- Forms the water jet at the tip of a firefighting drone's long, slender jet pipe.
- Supply: at most 12 bar from the pump, less what height and line take. At least 350 l/min is wanted.
- The aircraft is laid out for a recoil of about 420 N.
- Datum: the pipe's end shoulder, positive ahead. A union nut, female G 1 1/2, reaches 16 mm ahead of it.
- A nose on the pipe, 31.9 mm across and 11 mm long, enters the nozzle and seals with a 28 × 2 mm O-ring 6 mm ahead of the datum. Its waterway is 25 mm.
- Keep it light: it hangs 1.7 m beyond the last support.
- Outdoors, wet. 40 a year.

Recoil sets the outlet. At 12 bar a 15 mm jet has 177 mm², so 2 × 1.2 × 177 gives about 420 N. It would pass 520 l/min without losses. The wanted 350 l/min needs 5.5 bar here, which leaves 6.5 bar for height and line; the flow is to be tested.

The bore begins with a 32 mm seat, 12 mm deep, for the sealing nose. From 25 mm it narrows at 6.6° a side to 15 mm, and then runs straight for 55 mm to calm the jet.

I turn it from 6061-T6 and anodise it, because it is light and stands in water. Thread, seat, cone and the straight 15 mm bore are all cut from the thread's end in one chucking, so the jet leaves true to the pipe.

Outside, 18 mm of thread take the nut's 16 mm, followed by a run-out groove. A collar of 50 mm is there for grip, and the body then tapers to 26 mm to save weight. A smooth collar would slip in a wet hand, and no spanner could hold it while the union nut is tightened. So two flats, 46 mm apart, are milled across it. They run out on the taper, which leaves room for jaws thicker than the collar's 12 mm.

CAD program (build123d, mm):

```python
"""Nozzle."""

from build123d import *

G_D = 47.8
G_RELIEF_D = 44.2
G_RELIEF = 4
SEAL_D = 32
WATER_D = 25
NOSE_L = 11
UNION_GRIP = 16
NOZZLE_L, NOZZLE_D = 110, 15
FLATS = 46  # across the collar, for a spanner


def half_section(outside, inside):
    """The half section of a turned piece; both lists are (radius, z) with z rising."""
    return Face(Wire.make_polygon([(r, 0, z) for r, z in outside + inside[::-1]]))


NOZZLE_THREAD = UNION_GRIP + 2
NOZZLE_SECTION = ([(G_RELIEF_D / 2, 0), (G_D / 2, 1.8), (G_D / 2, NOZZLE_THREAD), (G_RELIEF_D / 2, NOZZLE_THREAD), (G_RELIEF_D / 2, NOZZLE_THREAD + G_RELIEF), (25, NOZZLE_THREAD + G_RELIEF), (25, 34), (13, NOZZLE_L - 10), (13, NOZZLE_L)],
                  [(SEAL_D / 2 + 0.8, 0), (SEAL_D / 2, 2), (SEAL_D / 2, NOSE_L + 1), (WATER_D / 2, NOSE_L + 1), (NOZZLE_D / 2, 55), (NOZZLE_D / 2, NOZZLE_L)])

with BuildPart() as nozzle:
    revolve(half_section(*NOZZLE_SECTION), Axis.Z)
    # The flats start in the run-out groove, clear of the thread, and run out on the taper.
    with Locations(*[(0, k * (FLATS / 2 + 5), NOZZLE_THREAD + G_RELIEF / 2) for k in (-1, 1)]):
        Box(60, 10, 30, align=(Align.CENTER, Align.CENTER, Align.MIN), mode=Mode.SUBTRACT)

result = nozzle.part
```
